- The driver's hold on a tractor's gear lever, pushed and pulled with the palm, often in gloves.
- Lever: a 12 mm round steel bar, its last 16 mm threaded M12.
- A bought brass insert goes between them: 16 mm across, 16 mm long, closed at the top, with an M12 thread 14 mm deep and a groove round its middle.
- Loads: 20 to 60 N at each shift, 250 N at worst, from any side.
- Sun, rain, oily hands.
- No thread may show below the knob.
- 1,500 a year; one tool may cost up to 8,000 dollars.

For a palm that pushes from any side the shape is a pear: 38 mm across near the top, 35 mm long, with a low crown and a 6 mm rounded edge. It narrows to 17 mm at the foot, so fingers can close under it and pull.

The brass insert starts 7 mm above the foot. The bar screws 13.5 mm into it, and the last 2.5 mm of thread is hidden in the mouth below. That mouth is 12.1 mm wide at its inner end and opens slightly downward, so the mould's core draws out. There are 5.8 mm of material round the insert's lower end and 12 mm above it, and its groove keeps it from pulling out.

Black bakelite keeps its shape in sun and oil. It is compression moulded round the insert in a small mould that parts at the widest line, which suits the tool limit.

CAD program (FreeCAD, mm):

```python
"""Knob."""

import math

import FreeCAD as App
import Part
from FreeCAD import Vector

BAR_HOLE = 12.1
KNOB_FORM, KNOB_INSERT = (17, 38, 27.5, 35, 38, 6), 7  # across foot and shoulder, height of shoulder and crown, radius of flank and edge
INSERT_D = 16
INSERT_L = 16


def tube(outer, inner, length):
    return Part.makeCylinder(outer / 2, length).cut(Part.makeCylinder(inner / 2, length))


def meeting_point(a, ra, b, rb):
    """The point in XZ at ra from a and rb from b, to the left on the way from a to b."""
    way = b - a
    span = way.Length
    along = (ra**2 - rb**2 + span**2) / (2 * span)
    aside = math.sqrt(ra**2 - along**2)
    return a + way * (along / span) + Vector(-way.z, 0, way.x) * (aside / span)


def arc(center, radius, start, end):
    """The shorter arc from start to end."""
    middle = center + ((start - center) + (end - center)).normalize() * radius
    return Part.Arc(start, middle, end).toShape()


def handle_body(foot, d, shoulder, length, flank, edge):
    """The knob's outside: a flank that widens to a round edge, and a crowned end."""
    crown = d / 2 / math.sin(2 * math.atan2(length - shoulder, d / 2))
    top = Vector(0, 0, length)
    foot_point = Vector(foot / 2, 0, 0)
    shoulder_point = Vector(d / 2, 0, shoulder)

    flank_center = meeting_point(foot_point, flank, shoulder_point, flank)
    crown_center = Vector(0, 0, length - crown)
    edge_center = meeting_point(flank_center, flank - edge, crown_center, crown - edge)
    edge_start = flank_center + (edge_center - flank_center).normalize() * flank
    edge_end = crown_center + (edge_center - crown_center).normalize() * crown

    outline = Part.Wire([
        Part.LineSegment(top, Vector(0, 0, 0)).toShape(),
        Part.LineSegment(Vector(0, 0, 0), foot_point).toShape(),
        arc(flank_center, flank, foot_point, edge_start),
        arc(edge_center, edge, edge_start, edge_end),
        arc(crown_center, crown, edge_end, top),
    ])
    return Part.Face(outline).revolve(Vector(0, 0, 0), Vector(0, 0, 1), 360)


def handle_mouth(depth):
    """The room for the lever's bar, up to the insert."""
    return Part.makeCone(BAR_HOLE / 2 + depth * math.tan(math.radians(0.6)), BAR_HOLE / 2, depth)


def insert_body():  # its knurl is left off
    groove = tube(INSERT_D, INSERT_D - 1.6, 3).translated(Vector(0, 0, INSERT_L / 2 - 1.5))
    return Part.makeCylinder(INSERT_D / 2, INSERT_L).cut(groove)


form = KNOB_FORM
depth = KNOB_INSERT

result = (
    handle_body(*form)
    .cut(handle_mouth(depth))
    .cut(insert_body().translated(Vector(0, 0, depth)))
)
Part.show(result)
```
